A sloping tube on our field rover carries the drive unit, and this part anchors its lower end to a level rail. It also anchors the rod that tensions the belt.

Take the crossing of the two tube axes as datum, in side view. Both tubes are 16 mm square. The rail has a level 4.5 mm cross hole 27 mm ahead. The sloping tube rises forward at 25°; it starts 46 mm along its axis and has a level cross hole at 72 mm. On the rail, one neighbouring sleeve ends 11 mm behind the datum. The next begins 58.3 mm ahead and stands 14 mm above the rail's axis. Below the rail it reaches back to 44 mm ahead, nowhere higher than 14.3 mm below the rail's axis.

An M6 rod runs parallel to the sloping tube, 21 mm above its axis, from 69 mm along and upwards. It needs a nut on each side of its anchor and pushes back with up to 300 N. Two a year, used outdoors.

Everything here acts in one upright plane: the slope, the rail and the rod. So I print the part in ASA on its side, which puts the layers in that plane and the nut pockets on top.

The rail's sleeve runs from 10.7 mm behind the datum to 58 mm ahead, 0.3 mm short of each neighbour. It is 28 mm square, so it also passes 0.3 mm over the forward one's lower part. The sloping sleeve ends 88 mm along, which gives the tube 42 mm of socket. Its underside is cut away to pass 0.3 mm over the forward neighbour. Between the sloping tube's socket and the rail's, 3.8 mm of plastic remains at the closest corner. Each tube gets one level M4 bolt with a captive nut.

The rod's lug is 10 mm thick and stands at the sleeve's mouth, with a 6.6 mm hole. It widens to about 20 mm where it meets the sleeve, 7 mm below the rod. There 300 × 7 / (20 × 10² / 6) gives about 6 MPa.

The model, in build123d:

```python
"""Diagonal foot."""

import math
from build123d import *

TUBE = 16
SOCKET = TUBE + 0.4  # slides on the tube
JOINT, JOINT_ROUND = 28, 7  # section of a joint
LEAD_IN, RIM_BREAK = 0.6, 1.2
JOINT_LEG = 36
BUTT = 0.3  # gap between sleeves that follow each other
M4_HOLE = 4.5
M6_HOLE = 6.6
NUT_POCKET, NUT_SINK = 7.3, 2.4  # captive M4 locknut
DIAGONAL, DIAGONAL_X = 25, 47  # slope, and the datum's place along the rail; JOINT_LEG, FOOT_END_X and FOOT_BOLT_X count from the same zero, 47 behind the datum
DIAGONAL_STOP = 46
DIAGONAL_BOLT = 72
DIAGONAL_MOUTH = 88
FOOT_END_X, FOOT_BOLT_X = 105, 74
ROD_RISE = 21
FOOT_LUG = 10
LUG_D = 14
MAX = (Align.CENTER, Align.CENTER, Align.MAX)
X, Y, Z = Vector(1, 0, 0), Vector(0, 1, 0), Vector(0, 0, 1)
O = Vector(0, 0, 0)


def rising(angle):
    """Unit vector in the side view."""
    return Vector(math.cos(math.radians(angle)), 0, math.sin(math.radians(angle)))


def facing(origin, way):
    """The plane at origin that looks along way, upright or level."""
    return Plane(origin, Z.cross(way) if abs(way.Z) < 0.99 else X, way)


def seat(origin, way):
    """The place of a screw, nut or washer whose own z points along way."""
    return Location(facing(Vector(origin), way))


def through(centre, way, width=JOINT):
    """The place of a bolt's head on a joint of that width."""
    return seat(centre + way * width / 2, way)


def behind(place, grip):
    """The place of the nut on a bolt."""
    return place * Pos(0, 0, -grip) * Rot(180, 0, 0)


UP_DIAGONAL = rising(DIAGONAL)
OFF_DIAGONAL = rising(DIAGONAL + 90)
FOOT_BOLTS = [through(X * (FOOT_BOLT_X - DIAGONAL_X), -Y), through(UP_DIAGONAL * DIAGONAL_BOLT, -Y)]


def square(plane, size, radius=0):
    with BuildSketch(plane) as section:
        RectangleRounded(size, size, radius) if radius else Rectangle(size, size)
    return section.sketch


def hexagon(plane, flats):
    with BuildSketch(plane) as section:
        RegularPolygon(flats / 2, 6, major_radius=False)
    return section.sketch


def sleeve(start, way, length, size=JOINT, radius=JOINT_ROUND):
    """The rounded body round a tube."""
    extrude(square(facing(start, way), size, radius), amount=length, dir=way)


def soften(part, point):
    """Rounds the edge of the slanted end face at that point."""
    fillet(part.faces().sort_by_distance(point)[0].edges(), RIM_BREAK)


def socket(mouth, way, depth, size=SOCKET, both_ends=False):
    """The square room for a tube, with its lead-in."""
    extrude(square(facing(mouth, way), size), amount=depth, dir=way, mode=Mode.SUBTRACT)
    for start, inward in [(mouth, way), (mouth + way * depth, -way)][: 1 + both_ends]:
        loft([square(facing(start, inward), size + 2 * LEAD_IN), square(facing(start + inward * LEAD_IN, inward), size)], ruled=True, mode=Mode.SUBTRACT)


def bore(place, d, depth):
    """A flat-bottomed hole under a seat."""
    with Locations(place):
        Cylinder(d / 2, depth, align=MAX, mode=Mode.SUBTRACT)


def bolt_holes(places, width=JOINT):
    """M4 clearance holes, each with the pocket for its nut."""
    for place in places:
        bore(place, M4_HOLE, width)
        extrude(hexagon(Plane(behind(place, width - NUT_SINK)), NUT_POCKET), amount=NUT_SINK, mode=Mode.SUBTRACT)


def lug(centre, half_base):
    """The outline of a tension rod's lug that stands on a diagonal's sleeve."""
    with BuildSketch(Plane(centre, Y, UP_DIAGONAL)) as outline:
        with Locations((0, ROD_RISE)):
            Circle(LUG_D / 2)
        with Locations((0, JOINT / 2 - JOINT_ROUND)):
            Rectangle(2 * half_base, 2)
        make_hull()
    return outline.sketch


start, end = JOINT_LEG + BUTT - DIAGONAL_X, FOOT_END_X - DIAGONAL_X
with BuildPart() as joint:
    sleeve(O, UP_DIAGONAL, DIAGONAL_MOUTH)
    extrude(lug(UP_DIAGONAL * DIAGONAL_MOUTH, JOINT / 2 - 2), amount=FOOT_LUG, dir=-UP_DIAGONAL)
    soften(joint, UP_DIAGONAL * DIAGONAL_MOUTH)
    with Locations((end, 0, JOINT / 2 + BUTT)):  # room for the forward neighbour
        Box(JOINT, 2 * JOINT, JOINT, align=(Align.MIN, Align.CENTER, Align.MAX), mode=Mode.SUBTRACT)
    sleeve(X * start, X, end - start)
    socket(X * start, X, end - start, both_ends=True)
    socket(UP_DIAGONAL * DIAGONAL_MOUTH, -UP_DIAGONAL, DIAGONAL_MOUTH - DIAGONAL_STOP)
    bore(seat(UP_DIAGONAL * DIAGONAL_MOUTH + OFF_DIAGONAL * ROD_RISE, UP_DIAGONAL), M6_HOLE, FOOT_LUG)
    bolt_holes(FOOT_BOLTS)

result = joint.part
```
